A five-year-old starts a toy robot with the round key in the middle of its keypad. The key rises through an 11.5 mm hole in a panel 1.8 thick, whose underside lies 4.8 above a circuit board. On the board lies a silicone mat, 1.4 thick, with a springy dome on the key's axis. The dome is 4.8 across its top and 4.1 high when free; its contact hangs 0.9 above the board while the dome is free. Holes of 1.8 go through the mat at 5.3 to the left and right of the axis. The stroke should be 1 mm, and a 50 N thumb mustn't crush the dome. Neighbouring keys begin 7.5 from the axis. The toy needs one of these, 100,000 a year.

The 50 N thumb decides the underside. Two legs, 1.4 thick and 2.8 long, pass through the mat's holes and meet the board after 1 mm, so the board takes the force and not the dome. Shared between them it is about 19 MPa at their tips, which ABS carries; on one leg alone it would be about 38, close to its limit.

A flange 12.6 across and 1 thick keeps the key in the panel and leaves 1.2 to the neighbours. Its underside rests 3.8 above the board, so the dome is squeezed by 0.3 and holds the key up without rattle.

The cap is 11 across, with 0.25 of play round it. It stands 2 mm out of the panel, and still 1 when pressed. It is moulded hollow, with walls of about 1.1 against sink marks, and a 2.4 mm plunger in the middle presses the dome. A solid plunger would be 2.5 thick at its root, under a roof of only 1.3, and would leave a sink mark in the middle of the key's top. So it has a 1.2 mm hole from below, 3.5 deep, which leaves a tube with walls of 0.6 at its end and 0.7 at its root, little more than half the roof's thickness.

The model, in CadQuery:

```python
"""Enter key. z points up, out of the panel, from the flange's underside, which rests 3.8 above the board."""

import math
import cadquery as cq

UP = (0, 0, 1)
DOWN = (0, 0, -1)
DRAFT = 1.0
KEY_FLANGE = 0.8
KEY_H = 4.8
KEY_T = 1.0
KEY_TRAVEL = 1.0
ENTER_D = 11
KEY_LEG_D = 1.4
ROUND_KEY_LEGS = [(-5.3, 0), (5.3, 0)]
MAT_H = 3.8


def post(at, along, d, length, draft):
    """A round post that is d across at its start and grows by its draft."""
    end = d / 2 + length * math.tan(math.radians(draft))
    return cq.Workplane(obj=cq.Solid.makeCone(d / 2, end, length, cq.Vector(*at), cq.Vector(*along)))


key = post((0, 0, KEY_T), UP, ENTER_D, KEY_H - KEY_T, -DRAFT).faces(">Z").edges().fillet(0.8)
key = key.union(cq.Workplane("XY").circle(ENTER_D / 2 + KEY_FLANGE).extrude(KEY_T))
key = key.cut(post((0, 0, 0), UP, ENTER_D - 2 * (KEY_T + 0.1), KEY_H - KEY_T - 0.3, -DRAFT))
key = key.union(post((0, 0, 0), UP, 2.4, KEY_H - KEY_T, DRAFT))  # plunger
key = key.cut(post((0, 0, 0), UP, 1.2, KEY_H - KEY_T - 0.3, -DRAFT))  # cores the plunger up to the roof, against a sink mark
for x, y in ROUND_KEY_LEGS:
    key = key.union(post((x, y, 0), DOWN, KEY_LEG_D, MAT_H - KEY_TRAVEL, -DRAFT))

result = key
```
